The forearm cuff of an arm trainer must roll 70° each way about the forearm. It hangs on a curved rail that runs between rollers. Angles are from the rail's middle, radii from the roll axis.

- Rollers: 90° V grooves, root radius 5. Three axes lie at radius 71.53 and three at 50.47, spread over 32°. They sit on a holder that spans 22° to each side.
- The rail must carry something that meets the holder's ends at 70° of roll.
- Cuff: two lugs with M3 threads at radius 61, 102° to each side, flat against one face.
- A code strip, 6 wide and 164° long, is glued to the other face at radius 61.
- The arm goes in from the side, not hand first.
- Load: 400 N across the forearm. Sweat and wiping.
- Five a year.

Since the arm enters from the side, the rail is an open ring of 216°, which leaves a gap of about 106 mm at its inner edge. It is cut from 4 mm 7075-T6, and both running edges are milled to radii 56 and 66. All four edges have 1.5 mm bevels at 45°, which match the rollers' grooves. Hard anodising resists the rollers' wear and sweat.

The 10 mm width leaves a 7 mm flat between the bevels for the code strip. At full roll the holder's end stands at 70 + 22 = 92°. Holes for two pressed 3 mm stop pins therefore lie at 93.4°, the lugs' 3.4 mm holes follow at 102°, and the ring ends at 108°.

The cuff is an open plastic print, too soft to tie the ring's ends, so each half of the ring works as a curved cantilever from the rollers. In mid-travel each lug brings half of the 400 N, on a lever of about the ring's radius: 200 × 61 = 12.2 N m, which on 48 mm³ is some 250 MPa. Full roll is worse: the roller nearest the far lug then stands 70 − 16 = 54° to the other side of the rail's middle, and that lug's 200 N has a lever of 61 × (sin 54° + sin 102°) = 109 mm. This makes 21.8 N m and some 450 MPa. The alloy yields at about 500 MPa, so the ring bears the load, but with only a tenth in hand.

The model, in OpenSCAD:

```openscad
// Roll ring.

$fn = 96;

ROLL_RANGE = 70;
TIGHT = 0.02;
CLEAR_3 = 3.4;
ROLL_PIN_D = 3;
CARRIAGE_HALF = 22;
RAIL_IN = 56;
RAIL_OUT = 66;
RAIL_T = 4;
RAIL_HALF = 108;
LUG_ANGLE = 102;
RAIL_MID = (RAIL_IN + RAIL_OUT) / 2;
ROLL_PIN_ANGLE = ROLL_RANGE + CARRIAGE_HALF + asin(ROLL_PIN_D / 2 / RAIL_MID);
V_EDGE = 1.5;
eps = 0.01;

module half_section() {
    width = RAIL_OUT - RAIL_IN;
    translate([RAIL_MID, 0])
        hull() {
            square([width - 2 * V_EDGE, RAIL_T], center = true);
            square([width, RAIL_T - 2 * V_EDGE], center = true);
        }
}

// A pair of through holes on the rail's middle, at either side of +x.
module drill(angle, d) {
    for (s = [-1, 1])
        rotate([0, 0, s * angle])
            translate([RAIL_MID, 0, 0])
                cylinder(d = d, h = RAIL_T + 2 * eps, center = true);
}

difference() {
    rotate([0, 0, -RAIL_HALF])
        rotate_extrude(angle = 2 * RAIL_HALF, $fn = 240)
            half_section();
    drill(ROLL_PIN_ANGLE, ROLL_PIN_D - TIGHT);
    drill(LUG_ANGLE, CLEAR_3);
}
```
